The rotor of a fan motor turns round and over its stator. This part joins the rotor's iron to the shaft, forms the cage and carries the fan wheel. Heights are from the motor's mounting face.

- Iron ring: 90 mm outside, 68.6 mm bore, heights 25 to 41, with 54 leaning 3 mm holes for bars.
- Shaft: 7.99 mm, ending at 64.4, with a plain pilot 6 mm long at that end and a knurl behind it that bites into the hub. A preload spring bears on the hub at 52.5.
- Wheel: a steel collar of 91.9 mm bore, pressed on from the front down to a stop at 21.5, up to height 32.
- Fixed parts: winding cap to radius 32.1 and height 57, open inside radius 13.6; rear cover to radius 35.3 and height 18, with a brim to radius 38.5 up to height 12.2; flange brim from radius 42.3 to 48, top at 17.
- Splash must not enter at the brim; condensate must get out.
- The finished rotor is balanced with added weights.
- 0.12 N m; height limit 68.
- 200,000 a year.

Casting cage, dome and wheel seat in one shot round the iron saves every joint between them. A380 suits the thin dome. It conducts only about two fifths as well as pure aluminium, so the end rings are heavy and a 1 mm jacket outside the iron carries current too.

The jacket is turned to 92 mm as the wheel's seat, with a collar at 21.5 as its stop. In front of the seat it is relieved by 0.1 mm, so the press stroke stays short. The dome's inside is nowhere wider than the iron's 68.6 mm bore, so its core draws out through it.

A hub 11.9 mm long holds the shaft, and six ribs tie it to the dome. At the rear, a lip reaches down to 14.5, behind the brim and about 0.9 mm from it, as a labyrinth. Three 4 mm holes drain the dome. Eleven pockets, each with a 4.6 mm hole, take balancing weights. Six short studs stand on the crown.

CAD program (CadQuery, mm):

```python
"""Rotor bell. Dome and squirrel cage, cast in one shot through and round the stack. The jacket is the wheel's seat,
and returns two thirds of the bars' current, which spares the end rings."""

import math
import cadquery as cq

FLOOR_Z = 21.5
HUB_Z = 32
SEAT_R = 46
LAND_RELIEF = 0.1
FACE_T = 2.5
CAST_WALL = 2
CAST_DRAFT = 3
BRIM_R = 48
TUBE_END = 46
NAVE_BORE = 7.97
LEAD = 0.4
SPRING_L = 6.5
STACK_Z, STACK_H, STATOR_R, AIR_GAP, YOKE_R = 25, 16, 34, 0.3, 45
BARS, BAR_AT, BAR_D, SKEW_PITCHES = 54, 36.6, 3, 2
LIP_R, LIP_Z, COLLAR_Z, RING_R, ROOM_TOP = (39.5, 41.2), 14.5, 19, (34.6, 34), 56  # labyrinth lip and end rings
BELL_R, BELL_Z, DOME = 42.5, 42, [(41.6, 50, 12), (30.5, 62.3, 5)]  # the dome's corners: radius, height, blend
CROWN_R, CROWN_Z, CROWN_H, EYE_R, EYE_H = 17.5, 64, 0.8, 8.5, 0.4
STUDS, STUD_AT, STUD_D, STUD_H, STUD_ANGLE = 6, 13.2, 5, 1.5, 40  # cast on, in one with dome and nave
DRAINS, DRAIN_AT, DRAIN_D, DRAIN_ANGLE = 3, 23.5, 4, 20
POCKETS, POCKET_AT, POCKET_R, POCKET_FLARE, POCKET_Z, POCKET_ANGLE = 11, 38, 2.7, 14, 48.5, -3
WEIGHT_D, WEIGHT_DEEP = 4.6, 4.5  # a hole in each pocket for a balancing weight
NAVE_R, RIB_T, RIB_TO, RIB_Z = 7.5, 1.6, 20, 55
STACK_TOP = STACK_Z + STACK_H
STACK_MID = STACK_Z + STACK_H / 2
NAVE_Z, NAVE_TOP = TUBE_END + SPRING_L, CROWN_Z + EYE_H
BORE_R = STATOR_R + AIR_GAP
SKEW = SKEW_PITCHES * 360 / BARS


def slope(height, angle):
    return height * math.tan(math.radians(angle))


def turned(*corners):
    """A half section revolved about the axis, from corners (r, z) or (r, z, blend radius)."""
    points = [c[:2] for c in corners]
    sketch = cq.Sketch().polygon([*points, points[0]])
    for r, z, blend in (c for c in corners if len(c) == 3):
        sketch = sketch.reset().vertices(cq.selectors.NearestToPointSelector((r, z, 0))).fillet(blend)
    return cq.Workplane("XZ").placeSketch(sketch.reset()).revolve(360, (0, 0, 0), (0, 1, 0))


def around(shape, count, angle=0, radius=0):
    """Copies of a shape, turned about the axis."""
    return cq.Workplane("XY").polarArray(radius, angle, 360, count).eachpoint(lambda loc: shape.moved(loc))


def make_rotor_stack():
    """The skewed bars are drawn as the tangents of their helices"""
    lean = cq.Vector(0, BAR_AT * math.radians(SKEW), STACK_H)
    foot = cq.Wire.makeCircle(BAR_D / 2, cq.Vector(BAR_AT, 0, STACK_MID) - lean, cq.Vector(0, 0, 1))
    bar = cq.Solid.extrudeLinear(foot, [], lean * 2)
    return (
        cq.Workplane("XY", origin=(0, 0, STACK_Z))
        .circle(YOKE_R)
        .circle(BORE_R)
        .extrude(STACK_H)
        .cut(around(bar, BARS))
    )


def balance_pocket():
    """A drafted pocket that flares outward, with the hole for a weight in its floor."""
    apex = POCKET_AT - POCKET_R / math.sin(math.radians(POCKET_FLARE))
    half = slope(SEAT_R - apex, POCKET_FLARE)
    plan = (
        cq.Sketch()
        .polygon([(apex, 0), (SEAT_R, -half), (SEAT_R, half), (apex, 0)])
        .vertices("<X")
        .fillet(POCKET_R)
        .reset()
    )
    weight = cq.Solid.makeCone(
        WEIGHT_D / 2 - slope(WEIGHT_DEEP, 5), WEIGHT_D / 2, WEIGHT_DEEP,
        cq.Vector(POCKET_AT, 0, POCKET_Z - WEIGHT_DEEP), cq.Vector(0, 0, 1))
    return (
        cq.Workplane("XY", origin=(0, 0, POCKET_Z))
        .placeSketch(plan)
        .extrude(CROWN_Z - POCKET_Z, taper=-CAST_DRAFT)
        .union(cq.Workplane(obj=weight))
    )


def bell_room():
    """The dome's inside, with nave and ribs; its core draws out through the stack's bore"""
    (r, z, blend), ceiling = DOME[1], CROWN_Z - FACE_T
    root = (RIB_T + 0.6) / 2
    edge = root - slope(ceiling - RIB_Z, CAST_DRAFT)
    rib = (
        cq.Workplane("YZ")
        .polyline([(-edge, RIB_Z), (edge, RIB_Z), (root, ceiling), (-root, ceiling)])
        .close()
        .extrude(RIB_TO)
        .intersect(turned((0, RIB_Z), (NAVE_R, RIB_Z), (RIB_TO - 1, ceiling), (0, ceiling)))
    )
    room = turned((0, STACK_TOP), (BORE_R, STACK_TOP), (BORE_R, BELL_Z - 0.3), (RING_R[1], BELL_Z),
                  (RING_R[1] - slope(ROOM_TOP - BELL_Z, CAST_DRAFT), ROOM_TOP, 3), (r - 0.9, z - CAST_WALL, blend - CAST_WALL),
                  (NAVE_R + 0.5, ceiling, 1.5), (NAVE_R, NAVE_Z), (0, NAVE_Z))
    return room.cut(around(rib.val(), STUDS, STUD_ANGLE))


land, pocket = SEAT_R - LAND_RELIEF, balance_pocket()
bell = turned(
    # rear end ring, lip and collar
    (0, STACK_TOP), (RING_R[0], STACK_TOP), (RING_R[0], STACK_Z), (RING_R[0] + 0.3, COLLAR_Z + 1.5, 0.8), (LIP_R[0] - 0.3, COLLAR_Z + 1.5, 0.8),
    (LIP_R[0], LIP_Z), (LIP_R[1], LIP_Z), (LIP_R[1] + 0.2, COLLAR_Z, 0.8), (BRIM_R, COLLAR_Z), (BRIM_R - 0.1, FLOOR_Z),
    # jacket
    (SEAT_R, FLOOR_Z, 0.4), (SEAT_R, HUB_Z), (land, HUB_Z + 1), (land, BELL_Z - LEAD), (land - LEAD, BELL_Z),
    # dome
    (BELL_R, BELL_Z), *DOME, (CROWN_R + 0.4, CROWN_Z - CROWN_H), (CROWN_R, CROWN_Z), (EYE_R + 0.2, CROWN_Z), (EYE_R, NAVE_TOP), (0, NAVE_TOP))
bell = bell.cut(bell_room()).cut(around(pocket.val(), POCKETS, POCKET_ANGLE))

stud = turned((0, CROWN_Z), (STUD_D / 2, CROWN_Z), (STUD_D / 2 - 0.2, CROWN_Z + STUD_H, 0.7),
              (1, CROWN_Z + STUD_H), (0.5, CROWN_Z + STUD_H - 0.5), (0, CROWN_Z + STUD_H - 0.5))
bell = bell.union(around(stud.val(), STUDS, STUD_ANGLE, STUD_AT))

drains = cq.Workplane("XY").polarArray(DRAIN_AT, DRAIN_ANGLE, 360, DRAINS).circle(DRAIN_D / 2).extrude(NAVE_TOP)
bore = turned((0, NAVE_Z), (NAVE_BORE / 2 + LEAD, NAVE_Z), (NAVE_BORE / 2, NAVE_Z + LEAD), (NAVE_BORE / 2, NAVE_TOP), (0, NAVE_TOP))
bell = bell.cut(drains).cut(bore).cut(make_rotor_stack())

result = bell
```
